Please design the base of a spray painting arm. Datum: the floor on the arm's turning axis, x forward.

- Stand: M10 threads at x 55 and −105, y ±100; 6 mm dowels at x 55, y ±78; top 460 × 260 mm.
- Reducer: 110 mm across, seated at height 181, twelve M4 screws on 102 mm. Its 50 mm pulley hangs down to 157.
- Motor: 60 mm square, upright at x −65, from 135.5 down to 5.5. Its plate takes M5 screws 28 × 82 mm apart, at height 141.85.
- Behind: connector plate, 165 × 162 mm, centred 95 high.
- On top: battery lid, 28 × 156 mm, at x −111; stop block, 40 × 11 × 8 mm, let in at x 63.
- Below: a plate carrying a 64 × 84 mm board.
- Inside: the cable clip's bracket and the earth, each on an M4 screw at height 141.85, x −17; the bracket at y −41, the earth at y 41.
- Gauge pin for the arm's zero: 3 mm, into the deck at x −94.

The arm turns above height 186, its steel stop pin above 185.5. Loads: 229 N m tilting, 204 N m twisting, 3.2 kN sideways on the stop block, 12 kN when a runaway bends the pin. Paint mist. 200 a year.

The base is a housing as much as a foot: the 130 mm motor has to stand inside it, under the reducer. At 200 a year, one sand casting in A356, tempered to T6, gives the hollow box with its posts and feet. A single core shapes the room, and its openings below and behind are later closed by the two plates.

Side walls are 5.5 mm and the deck is 7 mm, at height 184, 2 mm under the turning arm and 1.5 mm under its stop pin. The reducer sits 3 mm deep in the deck. There the metal is kept 8 mm thick under the seat, for the M4 threads. The 70 mm hole lets the 50 mm pulley through from above.

The feet reach 114 mm to each side. Tilting pulls each of two bolts with 229 / (2 × 0.175) = 650 N. The stop block's pocket takes the drive's push on its end: 3,200 N / (11 × 8) = 36 MPa. A runaway bends the pin at its 12 mm root, 21.5 mm above the block: 900 MPa × 12³ / 6 / 21.5 = 12,000 N, which makes 136 MPa in the pocket. A356-T6 yields at about 165 MPa, so the pocket holds. The bottom plate lies in a 5 mm recess, clear of the stand.

CAD program (CadQuery, mm):

```python
"""Base."""

import math
import cadquery as cq

WALL, STOCK, DRAFT = 5.5, 3, 1.5  # cast wall, machining allowance, degrees
PLAY = 0.04  # added to the width of the stop block's pocket
LEAD = 0.5  # lead-in chamfer
PITCH = {4: 0.7, 5: 0.8}
TAP_DRILL = {4: 3.3, 5: 4.2}
CLEAR = {10: 11}
HEAVY_PLATE = 6.35
ZERO_PIN, ZERO_DEPTH = 3, 4  # at an axis's zero a gauge pin goes through the one link into the other
THROUGH = 1.5  # how far a drill runs on past a through hole

# reducer, motor and belt of the first axis
R1_D, R1_PCD, R1_COUNT, R1_SCREW, R1_STUB = 110, 102, 12, 4, 18
M400_REACH = 30
B1_FACE, B1_CENTRES = 11, 65
PULLEY_OVER = 2.5
J1_SLOTS = [(14, 41), (-14, 41), (-14, -41), (14, -41)]

BASE_R, BASE_BACK, BASE_HEIGHT, BASE_BEVEL = 87, -130, 184, 3
DECK, DECK_HOLE = 7, 70
ROOM_BACK, ROOM_CORNER = -122, 10
BOTTOM_R, BOTTOM_BACK, BOTTOM_CORNER = 81, -124, 11
BOTTOM_DEPTH, BOTTOM_LEDGE, FOOT_HEIGHT = 5, 11, 13
FOOT_X, FOOT_Y, FOOT_WIDTH = (55, -105), 100, 30  # four M10 bolts at 160 x 200
J1_SEAT_FLOOR = BASE_HEIGHT - 3
J1_RING_DEPTH = 8
J1_BELT = J1_SEAT_FLOOR - R1_STUB + 5 - B1_FACE  # lower edge of the teeth
J1_PLATE_Z = J1_BELT + B1_FACE - PULLEY_OVER - M400_REACH + HEAVY_PLATE
STOP_RADIUS = 63
STOP_FOOT = (40, 11, 8)
STOP_SCREWS = 26
STOP_THREAD = 8
J1_ZERO = 94  # radius
PANEL_Z = 95
PANEL_WINDOW = (138, 134)
LID_X = -111
LID_WINDOW = (20, 84)
LID_DEPTH = 16
CLIP_TAIL = 9
TEN_LEADS = 16

j1_plate_holes = [(x - B1_CENTRES, y) for x, y in J1_SLOTS]
base_posts = [(-TEN_LEADS / 2 - CLIP_TAIL, s * J1_SLOTS[0][1]) for s in (-1, 1)]


def outline(z, radius, back):
    """A half circle in front, with straight sides to a square back."""
    return (
        cq.Workplane("XY", origin=(0, 0, z))
        .moveTo(back, -radius)
        .lineTo(0, -radius)
        .threePointArc((radius, 0), (0, radius))
        .lineTo(back, radius)
        .close()
    )


def taper(length):
    return length * math.tan(math.radians(DRAFT))


def rods(spots, z, d, length):
    """Upright cylinders standing on z."""
    return cq.Workplane("XY", origin=(0, 0, z)).pushPoints(spots).circle(d / 2).extrude(length)


def turned(points):
    """The solid of revolution about Z of a half section (radius, z)."""
    return cq.Workplane("XZ").polyline(points).close().revolve(360, (0, 0), (0, 1))


def point_of(d):
    """Length of a 118 degree drill point."""
    return d / 2 / math.tan(math.radians(59))


def blind_hole(d, depth, core, deep):
    """A blind thread or reamed hole going up from the origin, with its core drilled deeper."""
    return turned([
        (0, 0), (d / 2, 0), (d / 2, depth),
        (core / 2, depth), (core / 2, deep), (0, deep + point_of(core)),
    ])


def tapped(d, depth):
    return blind_hole(d, depth, TAP_DRILL[d], depth + 3 * PITCH[d])


def reamed(d, depth):
    return blind_hole(d, depth, d - 0.2, depth + 1)


# outer body with its bevelled top
body = outline(0, BASE_R, BASE_BACK).extrude(BASE_HEIGHT - BASE_BEVEL)
bevel = cq.Solid.makeLoft(
    [
        outline(BASE_HEIGHT - BASE_BEVEL, BASE_R, BASE_BACK).val(),
        outline(BASE_HEIGHT, BASE_R - 0.6 * BASE_BEVEL, BASE_BACK).val(),
    ],
    True,
)
body = body.union(cq.Workplane(obj=bevel))

# feet, drafted to both sides of the middle plane, which is the parting
foot_half = FOOT_Y + 14
foot_low, foot_top = -20, FOOT_HEIGHT + 2
grow = taper(foot_half)
foot_end = cq.Sketch().rect(FOOT_WIDTH, foot_top - foot_low).vertices().fillet(5)
foot_middle = (
    cq.Sketch()
    .rect(FOOT_WIDTH + 2 * grow, foot_top - foot_low + 2 * grow)
    .vertices()
    .fillet(5 + grow)
)
for x in FOOT_X:
    foot = (
        cq.Workplane("XZ", origin=(x, 0, (foot_low + foot_top) / 2))
        .placeSketch(
            foot_end.moved(cq.Location(cq.Vector(0, 0, -foot_half))),
            foot_middle,
            foot_end.moved(cq.Location(cq.Vector(0, 0, foot_half))),
        )
        .loft(ruled=True)
    )
    body = body.union(foot)
body = body.cut(cq.Workplane("XY", origin=(0, 0, -40)).rect(600, 600).extrude(40))

# room inside, less the bosses that hang from the deck
ceiling = BASE_HEIGHT - DECK
stop_floor = BASE_HEIGHT - STOP_FOOT[2]
stop_under = stop_floor - STOP_THREAD
room = (
    outline(FOOT_HEIGHT, BASE_R - WALL, ROOM_BACK)
    .extrude(ceiling - FOOT_HEIGHT)
    .edges("|Z and <X")
    .fillet(ROOM_CORNER)
    .faces(">Z")
    .edges()
    .fillet(4)
)
stop_boss = cq.Workplane("XY", origin=(R1_D / 2 - 5, 0, stop_under)).box(
    BASE_R - R1_D / 2 + 5, STOP_FOOT[0] + 10, BASE_HEIGHT - stop_under, centered=(False, True, False)
)
room = (
    room.cut(rods([(0, 0)], J1_SEAT_FLOOR - J1_RING_DEPTH, R1_D + 8, 20))
    .cut(stop_boss)
    .cut(rods(j1_plate_holes, J1_PLATE_Z - STOCK, 13, 50))
    .cut(rods(base_posts, J1_PLATE_Z - STOCK, 11, 50))
)
body = body.cut(room)

# openings in the bottom, the deck and the back
bottom_opening = (
    outline(-1, BOTTOM_R - BOTTOM_LEDGE, BOTTOM_BACK + BOTTOM_LEDGE)
    .extrude(FOOT_HEIGHT + 2)
    .edges("|Z and <X")
    .fillet(3)
)
panel_opening = (
    cq.Workplane("YZ", origin=(BASE_BACK + 15, 0, PANEL_Z))
    .rect(*PANEL_WINDOW)
    .extrude(-50)
    .edges("|X")
    .fillet(10)
)
body = body.cut(bottom_opening).cut(rods([(0, 0)], ceiling - 10, DECK_HOLE, 50)).cut(panel_opening)

# recess for the bottom plate
bottom_recess = (
    outline(0, BOTTOM_R, BOTTOM_BACK)
    .extrude(BOTTOM_DEPTH)
    .edges("|Z and <X")
    .fillet(BOTTOM_CORNER)
)
body = body.cut(bottom_recess)

# reducer's seat with its lead-in
j1_seat = turned([
    (0, J1_SEAT_FLOOR),
    (R1_D / 2, J1_SEAT_FLOOR),
    (R1_D / 2, BASE_HEIGHT - LEAD),
    (R1_D / 2 + LEAD, BASE_HEIGHT),
    (0, BASE_HEIGHT),
])
body = body.cut(j1_seat)

# stop block's pocket and the lid's window
stop_pocket = (
    cq.Workplane("XY", origin=(STOP_RADIUS, 0, stop_floor))
    .slot2D(STOP_FOOT[0] + PLAY, STOP_FOOT[1] + PLAY, 90)
    .extrude(STOP_FOOT[2])
)
lid_window = (
    cq.Workplane("XY", origin=(LID_X, 0, BASE_HEIGHT - LID_DEPTH))
    .rect(*LID_WINDOW)
    .extrude(LID_DEPTH)
    .edges("|Z")
    .fillet(5)
)
body = body.cut(stop_pocket).cut(lid_window)

# foot holes and their seats
# a long drill's point breaks the seats' edges, which no chamfer mill reaches
foot_seat, foot_chamfer = FOOT_HEIGHT - 2, FOOT_HEIGHT + 2.5
foot_hole = turned([
    (0, 0),
    (CLEAR[10] / 2, 0),
    (CLEAR[10] / 2, foot_seat),
    (11, foot_seat),
    (11, foot_chamfer - point_of(2)),
    (12, foot_chamfer),
    (12, FOOT_HEIGHT + 8),
    (0, FOOT_HEIGHT + 8),
])
for x in FOOT_X:
    for y in (FOOT_Y, -FOOT_Y):
        body = body.cut(foot_hole.translate((x, y, 0)))
for y in (78, -78):
    body = body.cut(reamed(6, 7).translate((FOOT_X[0], y, 0)))

bottom_holes = [(x, s * y) for x, y in ((65, 38), (-8, 75.5), (-85, 75.5), (-118.5, 40)) for s in (1, -1)]
body = body.cut(rods(bottom_holes, BOTTOM_DEPTH, 3, FOOT_HEIGHT - BOTTOM_DEPTH + THROUGH))

# reducer's ring of screws
j1_ring_holes = (
    cq.Workplane("XY", origin=(0, 0, J1_SEAT_FLOOR))
    .polarArray(R1_PCD / 2, 180 / R1_COUNT, 360, R1_COUNT)
    .circle(R1_SCREW / 2)
    .extrude(-(J1_RING_DEPTH + THROUGH))
)
body = body.cut(j1_ring_holes)

# motor plate's bosses and the posts, faced and tapped from below
body = body.cut(rods(j1_plate_holes + base_posts, J1_PLATE_Z - STOCK - 1, 15, STOCK + 1))
for x, y in j1_plate_holes:
    body = body.cut(tapped(5, 12).translate((x, y, J1_PLATE_Z)))
for x, y in base_posts:
    body = body.cut(tapped(4, 9.5).translate((x, y, J1_PLATE_Z)))

stop_threads = [(STOP_RADIUS, s * STOP_SCREWS / 2) for s in (1, -1)]
body = body.cut(rods(stop_threads, stop_under - THROUGH, 4, STOP_THREAD + THROUGH))

base_zero = reamed(ZERO_PIN, ZERO_DEPTH).rotate((0, 0, 0), (1, 0, 0), 180)
body = body.cut(base_zero.translate((-J1_ZERO, 0, BASE_HEIGHT)))

panel_holes = (
    cq.Workplane("YZ", origin=(BASE_BACK, 0, PANEL_Z))
    .rarray(152, 74, 2, 3)
    .circle(2)
    .extrude(10 + THROUGH)
)
lid_holes = rods([(LID_X, 68), (LID_X, -68)], ceiling - THROUGH, 4, DECK + THROUGH)
body = body.cut(panel_holes).cut(lid_holes)

result = body
```
